We need the floor of a drawing robot's arm slot, which also carries one shoulder drive. Datum: shoulder axis at the slot's mid-height; z up, y rearward, mm.

- Arm hub: 25 across, underside z -6.6, 9 journal down to -8.9. The arm sweeps the front half.
- Motor below: face -10.6, 9 boss on the axis, 28 can centred at y -8, ears 0.8 thick with 4.2 holes at x ±17.5. Two clamps hold the ears: 2.6 screws at (±24, -8), meeting us at z -15.6.
- Base cup: 83 outside, 79 bore, front edge z -8.2 as far back as y 7.4, where the wall rises to z 0; 2.6 screws at (±20, -25.5), (±9, 31.9), (±31.8, 10.8), meeting us at z -17.6.
- Upper face: 2.6 screws at (±31.8, 10.8), (±26.6, 21.8), meeting us at z 7.2. Worst pull 54 N each.
- Port board: underside z -3.2, 2.2 screws at (±19.5, 20.2).
- Home switch: 13 x 6.5 x 5.8 at (-22, 11), holes 6.5 apart, plunger z -3.4, facing forward.
- Leads pass at (21, 11.8); cell plug at (0, 29.3).

24,000 a year.

Hub, motor and switch must agree in position, so one ABS injection moulding carries all three. A 9.15 mm bore is both the journal's bearing and the seat that centres the motor's boss. A raised ring near the hub's rim takes thrust at z -6.7, which leaves 0.1 mm under the hub. Pins of 4.1 mm enter the motor's ears and stop it turning.

The floor is a 2 mm plate. A skirt inside the cup stiffens it and centres the shell, while a rim covers the cup's front edge. A rear wall closes the slot behind the arm, notched for the switch's plunger, with a rib below to bridge the notch.

The 54 N pull decides the bosses. Those at (±31.8, 10.8) continue below the plate to the base screws, so the pull runs straight through. Webs tie them to the rear pair and to the rear wall, which keeps the plate from bending. Windows pass the lead and plug.

The model, in CadQuery:

```python
"""Lower slot face."""

import math
import cadquery as cq

PLATE = 2.0
THIN = 1.2
DRAFT = 1.0
RIB_DRAFT = 0.7
PLAY = 0.2
PIVOT_PLAY = 0.15
SMALL, LARGE = 2.2, 2.6  # tapping screws
PILOT = {SMALL: 1.8, LARGE: 2.1}
BOSS = {SMALL: 4.6, LARGE: 5.4}
GATE_FLAT = 0.5  # depth of the flat at the skirt's rear, which keeps the gate's vestige off the cup's wall
BODY_R = 41.5
BASE_TOP = 25.4
SLOT_MID = 33.6
SLOT_HALF, SLOT_BACK, SLOT_CORNER = 7.2, 5.4, 3
FACE_R = 39.2
LOWER_SKIRT = 5.5
FACE_BACK = SLOT_HALF + PLATE
TIE_SCREWS = [(-31.8, 10.8), (31.8, 10.8)]  # here the screws of base and slot faces stand in line
REAR_SCREWS = [(-26.6, 21.8), (26.6, 21.8)]
BASE_SCREWS = [(-20, -25.5), (20, -25.5), (-9, 31.9), (9, 31.9), *TIE_SCREWS]
FACE_SCREWS = TIE_SCREWS + REAR_SCREWS
BASE_POST_Z = 16
LOWER_WINDOW = (21, 11.8, 13, 5.6)
PLUG_WINDOW = (0, 29.3, 10, 7)
MOTOR_D = 28
MOTOR_OFFSET = 8
MOTOR_EARS = 35
EAR_T = 0.8
EAR_HOLE = 4.2
SHAFT_L = 10
MOTOR_BOSS_D = 9
MOTOR_FACE = SHAFT_L + 0.6  # the upper face carries a like drive upside down; the two shafts stay apart even if both are 0.5 too long
RETAINER_REACH = 6.5
RETAINER_FOOT = 5
HOME_X = 22
HOME_SIZE = (13, 6.5, 5.8)
HOME_HOLES = 6.5
PLUNGER_D = 2.4
HOME_Y = SLOT_BACK + PLATE + 0.4 + HOME_SIZE[1] / 2
HOME_BOSS_Z = -FACE_BACK - 2.7
ARM_H = 6.4
ARM_GAP = 0.4
ARM_LEVEL = ARM_H + ARM_GAP / 2
HUB_D = 25
HUB_RIM = 1.6
HUB_JOURNAL_D = MOTOR_BOSS_D
END_PLAY = 0.1
PORT_Z = 30.4
PORT_HOLES = [(-19.5, 20.2), (19.5, 20.2)]


def slope(length, angle=DRAFT):
    return abs(length) * math.tan(math.radians(angle))


def at(points, shape):
    """Copies of a shape at the given points."""
    return cq.Workplane("XY").pushPoints(points).eachpoint(lambda loc: shape.val().moved(loc))


def taper(d0, z0, d1, z1):
    """A cone or cylinder about z, d0 across at z0 and d1 at z1."""
    height, start, way = abs(z1 - z0), cq.Vector(0, 0, z0), cq.Vector(0, 0, z1 - z0)
    if d0 == d1:
        return cq.Workplane(obj=cq.Solid.makeCylinder(d0 / 2, height, start, way))
    return cq.Workplane(obj=cq.Solid.makeCone(d0 / 2, d1 / 2, height, start, way))


def rod(d, z0, z1):
    return taper(d, z0, d, z1)


def boss(d, root, tip):
    """A drafted boss or core pin, d across at its tip."""
    return taper(d + 2 * slope(tip - root, RIB_DRAFT), root, d, tip)


def pilot(screw, mouth, floor):
    """A tapping screw's drafted pilot hole with its lead-in."""
    d, start = PILOT[screw], mouth + math.copysign(0.35, floor - mouth)
    return taper(d, start, d - 2 * slope(floor - start, RIB_DRAFT), floor).union(taper(d + 0.6, mouth, d, start))


def block(x0, x1, y0, y1, z0, z1):
    return cq.Workplane("XY", origin=(x0, y0, z0)).box(x1 - x0, y1 - y0, z1 - z0, centered=False)


def rib(x0, x1, y0, y1, root, tip, angle=RIB_DRAFT):
    """A rib or steel blade that narrows from its root."""
    s = slope(tip - root, angle)
    return (
        cq.Workplane("XY", origin=((x0 + x1) / 2, (y0 + y1) / 2, root))
        .rect(x1 - x0, y1 - y0)
        .workplane(offset=tip - root)
        .rect(x1 - x0 - 2 * s, y1 - y0 - 2 * s)
        .loft(ruled=True)
    )


def web(start, end, root, tip):
    """A drafted rib from one boss to another."""
    run = cq.Vector(*end) - cq.Vector(*start)
    return (
        rib(0, run.Length, -0.75, 0.75, root, tip)
        .rotate((0, 0, 0), (0, 0, 1), math.degrees(math.atan2(run.y, run.x)))
        .translate((start[0], start[1], 0))
    )


def window(x, y, length, width, z0, z1):
    return (
        cq.Workplane("XY", origin=(x, y, z0))
        .rect(length, width)
        .extrude(z1 - z0)
        .edges("|Z")
        .fillet(min(2.5, width / 2 - 0.2))
    )


def slot_cutter(edge, beyond):
    """What the slot takes out of a shell, from the shell's edge to past its seam."""
    back = SLOT_BACK + PLATE
    return (
        cq.Workplane("YZ", origin=(-50, 0, 0))
        .polyline([(-50, edge), (back, edge), (back + slope(beyond - edge), beyond), (-50, beyond)])
        .close()
        .extrude(100)
        .edges(cq.NearestToPointSelector((0, back, edge)))
        .fillet(SLOT_CORNER)
    )


def slot_face(edge, skirt):
    """The plate with its rim, skirt and rear wall, and the seats of hub, motor and switch. z counts from the slot's middle, the plate lies below it, and the cup's front edge is at -edge."""
    floor, back, wall_h = -SLOT_HALF, -FACE_BACK, SLOT_HALF
    rim_r, pocket_r = BODY_R - 0.1, HUB_D / 2 + 0.6

    # The rim, which shows in the slot, with the rear wall
    face = taper(2 * rim_r, -edge, 2 * (rim_r - slope(edge, RIB_DRAFT)), 0).intersect(slot_cutter(-edge, 1))
    mouth = (
        cq.Workplane("YZ", origin=(-50, 0, 0))
        .polyline([(-50, floor), (SLOT_BACK - slope(wall_h), floor), (SLOT_BACK, 0), (SLOT_BACK, 1), (-50, 1)])
        .close()
        .extrude(100)
        .edges(cq.NearestToPointSelector((0, SLOT_BACK - slope(wall_h), floor)))
        .fillet(1.5)
    )
    bevel = (
        cq.Workplane("XZ")
        .polyline([(rim_r - 1.6, floor), (rim_r + 0.2, floor - (edge - SLOT_HALF) * 0.3), (rim_r + 0.2, floor)])
        .close()
        .revolve(180, (0, 0, 0), (0, -1, 0))
    )
    face = face.cut(mouth).cut(bevel)

    # The plate, and its skirt that stiffens it and centres the shell
    face = (
        face.union(taper(2 * FACE_R, floor, 2 * FACE_R - 0.2, -edge - skirt))
        .cut(taper(2 * FACE_R - 2 * PLATE, back, 2 * FACE_R - 2 * PLATE + 0.2, -edge - skirt))
        .cut(rib(-FACE_R, FACE_R, FACE_R - GATE_FLAT, BODY_R, -edge - skirt, floor))
        .union(rod(2 * FACE_R, floor, 0).intersect(rib(-50, 50, SLOT_BACK + 0.6, SLOT_BACK + PLATE + 0.3, floor, 0)))
    )

    # Pocket for the hubs
    face = face.union(
        boss(2 * (pocket_r + PLATE), floor, 0).intersect(block(-20, 20, SLOT_BACK + 0.5, 20, floor, 0))
    ).cut(boss(2 * pocket_r, 0, floor))

    # Motor seat, ear pins and the retainers' bosses
    ears = [(x, -MOTOR_OFFSET) for x in (-MOTOR_EARS / 2, MOTOR_EARS / 2)]
    reach = MOTOR_EARS / 2 + RETAINER_REACH
    retainers = [(x, -MOTOR_OFFSET) for x in (-reach, reach)]
    stop = block(-5, 5, 2.5 - MOTOR_D / 2, 2.5 + THIN - MOTOR_D / 2, -MOTOR_FACE, back)
    face = (
        face.union(rod(MOTOR_BOSS_D + 2.6, back, -MOTOR_FACE))
        .union(at(ears, rod(EAR_HOLE + 1.8, back, -MOTOR_FACE)))
        .union(at(ears, taper(EAR_HOLE - PLAY / 2, -MOTOR_FACE, EAR_HOLE - 2 * PLAY, -MOTOR_FACE - 3 * EAR_T)))
        .cut(at(ears, boss(1.9, -MOTOR_FACE - 3 * EAR_T, back)))
        .union(stop.translate((0, -MOTOR_OFFSET, 0)))
        .union(at(retainers, boss(BOSS[LARGE], back, -MOTOR_FACE - RETAINER_FOOT)))
        .cut(at(retainers, pilot(LARGE, -MOTOR_FACE - RETAINER_FOOT, back)))
    )

    # Greased thrust ring and bearing for the hub; the same bore centres the motor
    bore = HUB_JOURNAL_D + PIVOT_PLAY
    face = (
        face.union(rod(HUB_D - 0.8, floor, -ARM_LEVEL - END_PLAY).cut(rod(HUB_D - 2 * HUB_RIM, floor, 0)))
        .cut(rod(bore, floor, -MOTOR_FACE))
        .cut(taper(bore + 0.6, floor, bore, floor - 0.3))
        .cut(taper(bore + 0.6, -MOTOR_FACE, bore, 0.3 - MOTOR_FACE))
    )

    # Seat of the home switch, the notch for its plunger, and a rib that bridges the notch
    level = -ARM_LEVEL + ARM_H / 2
    pad, notch = level - HOME_SIZE[2] / 2, PLUNGER_D / 2 + 0.3
    pin = [(-HOME_X + HOME_HOLES / 2, HOME_Y)]
    screw = [(-HOME_X - HOME_HOLES / 2, HOME_Y)]
    notch_plane = cq.Workplane("XZ", origin=(-HOME_X, SLOT_BACK - 1, level))
    return (
        face.union(at(pin, rod(BOSS[SMALL], floor, pad)))
        .union(at(pin, taper(2.2, pad, 2, pad + 3)))
        .union(at(screw, rod(BOSS[SMALL], floor, pad)))
        .union(at(screw, boss(BOSS[SMALL], back, HOME_BOSS_Z)))
        .cut(at(screw, pilot(SMALL, pad, HOME_BOSS_Z)))
        .cut(notch_plane.circle(notch).extrude(-4))
        .cut(
            notch_plane.polyline(
                [(-notch, 0), (notch, 0), (notch + slope(level), -level), (-notch - slope(level), -level)]
            )
            .close()
            .extrude(-4)
        )
        .union(rib(PLATE - FACE_R, -HUB_D / 2, SLOT_BACK - 0.5, SLOT_BACK + 0.9, back, back - 4))
    )


floor, back, post, port = -SLOT_HALF, -FACE_BACK, BASE_POST_Z - SLOT_MID, PORT_Z - SLOT_MID
face = slot_face(SLOT_MID - BASE_TOP, LOWER_SKIRT)

# Bosses for the base, the upper face and the port board
face = (
    face.union(at(BASE_SCREWS, boss(BOSS[LARGE], back, post)))
    .cut(at(BASE_SCREWS, pilot(LARGE, post, back)))
    .union(at(FACE_SCREWS, boss(BOSS[LARGE], floor, SLOT_HALF)))
)

# Webs tie these to each other and to the rear wall
for (x, y), rear in zip(TIE_SCREWS, REAR_SCREWS):
    face = face.union(web((x, y), rear, floor, SLOT_HALF - 2))
    face = face.union(rib(x - 1.8, x + 1.8, SLOT_BACK + 1, y, floor, -0.2))

face = (
    face.cut(at(FACE_SCREWS, pilot(LARGE, SLOT_HALF, floor)))
    .union(at(PORT_HOLES, boss(BOSS[SMALL], floor, port)))
    .cut(at(PORT_HOLES, pilot(SMALL, port, back)))
)
for way in (LOWER_WINDOW, PLUG_WINDOW):
    face = face.cut(window(*way, back, floor))

result = face
```
